- A restaurant robot of 92 kg laden drives, steers and brakes on two hub wheels. This is the tread of one.
- Rim: aluminium, 135 mm across and 34 mm wide, its edges chamfered 0.5 mm. It has three grooves round it, 3.15 mm wide and 1 mm deep, at the middle and 9 mm to each side.
- The axle runs 82.5 mm above the floor.
- The wheel passes an opening in the chassis 54 mm wide and 171 mm long.
- Load: 158 N normally, up to 450 N on a crest in the floor. Peak torque is 14 N m.
- Motion: 139 rpm at full speed, and turning on the spot.
- Floors: tile, wood and polished stone, sometimes wet.
- Needed: 4,000 a year.

Grip on smooth floors decides the material: natural rubber, solid, so that it can't go flat. It is compression moulded straight onto the blasted and primed rim. The bond is 33 mm wide, and 14 N m at a radius of 67.5 mm is 207 N over about 14,000 mm², or 0.015 MPa. Three ribs of rubber fill the rim's grooves and key it sideways as well.

The axle height fixes the diameter at 165 mm, which leaves 15 mm of rubber at the crown. The section widens from the rim to 45 mm, 4.5 mm clear of the opening on each side. The tread is crowned by 3 mm, so the wheel bears near its middle and scrubs less when the robot turns on the spot.

Each shoulder has 24 grooves, 3 mm wide and up to 3.8 mm deep, to let water out. The two rows are staggered by half a pitch and leave a plain band 12 mm wide between them, so the wheel rolls evenly. The mould parts at the crown.

The part in FreeCAD (millimetres):

```python
"""Tyre. Solid rubber, vulcanised onto the grooved rim, with a crowned tread and staggered shoulder grooves."""

import math

import FreeCAD as App
import Part
from FreeCAD import Vector

SIDES = (-1, 1)
WHEEL_D = 165
WHEEL_W = 45
RIM_D = 135
RIM_W = 34
TYRE_KEYS, KEY_W, KEY_D = (-9, 0, 9), 3.15, 1  # grooves that the rubber fills

LEAD_IN = 0.5
CROWN = 3
SHOULDER_R = 5


def ring(outer, inner, z0, z1):
    base = Vector(0, 0, z0)
    return Part.makeCylinder(outer / 2, z1 - z0, base).cut(Part.makeCylinder(inner / 2, z1 - z0, base))


r, z, seat, bead = WHEEL_D / 2, WHEEL_W / 2, RIM_D / 2, RIM_W / 2 - LEAD_IN

# The crown's arc, and the shoulder fillets tangent to it and to the side walls
crown_r = (z**2 + CROWN**2) / (2 * CROWN)
crown_x = r - crown_r
shoulder_z = z - SHOULDER_R
angle = math.asin(shoulder_z / (crown_r - SHOULDER_R))
shoulder_x = crown_x + (crown_r - SHOULDER_R) * math.cos(angle)
middle = (angle + math.pi / 2) / 2


def shoulder(a, s):
    """The point at angle a on the shoulder fillet of side s."""
    return Vector(shoulder_x + SHOULDER_R * math.cos(a), 0, s * (shoulder_z + SHOULDER_R * math.sin(a)))


top, top_crown = Vector(shoulder_x, 0, z), shoulder(angle, 1)
bottom, bottom_crown = Vector(shoulder_x, 0, -z), shoulder(angle, -1)

walls = Part.makePolygon([
    top,
    Vector(seat + 6, 0, z),
    Vector(seat, 0, bead),
    Vector(seat, 0, -bead),
    Vector(seat + 6, 0, -z),
    bottom,
])
tread = [
    Part.Arc(bottom, shoulder(middle, -1), bottom_crown).toShape(),
    Part.Arc(bottom_crown, Vector(r, 0, 0), top_crown).toShape(),
    Part.Arc(top_crown, shoulder(middle, 1), top).toShape(),
]
section = Part.Face(Part.Wire(walls.Edges + tread))
tyre = section.revolve(Vector(0, 0, 0), Vector(0, 0, 1), 360)

keys = [ring(RIM_D + 1, RIM_D - 2 * KEY_D, h - KEY_W / 2, h + KEY_W / 2) for h in TYRE_KEYS]
tyre = tyre.multiFuse(keys).removeSplitter()

grooves = []
for s in SIDES:
    for k in range(24):
        groove = Part.makeBox(5, 3, z + 1 - 6, Vector(r - 4, -1.5, min(s * 6, s * (z + 1))))
        groove.rotate(Vector(0, 0, 0), Vector(0, 0, 1), 15 * k + 3.75 * s)
        grooves.append(groove)
tyre = tyre.cut(grooves)

result = tyre
Part.show(result)
```
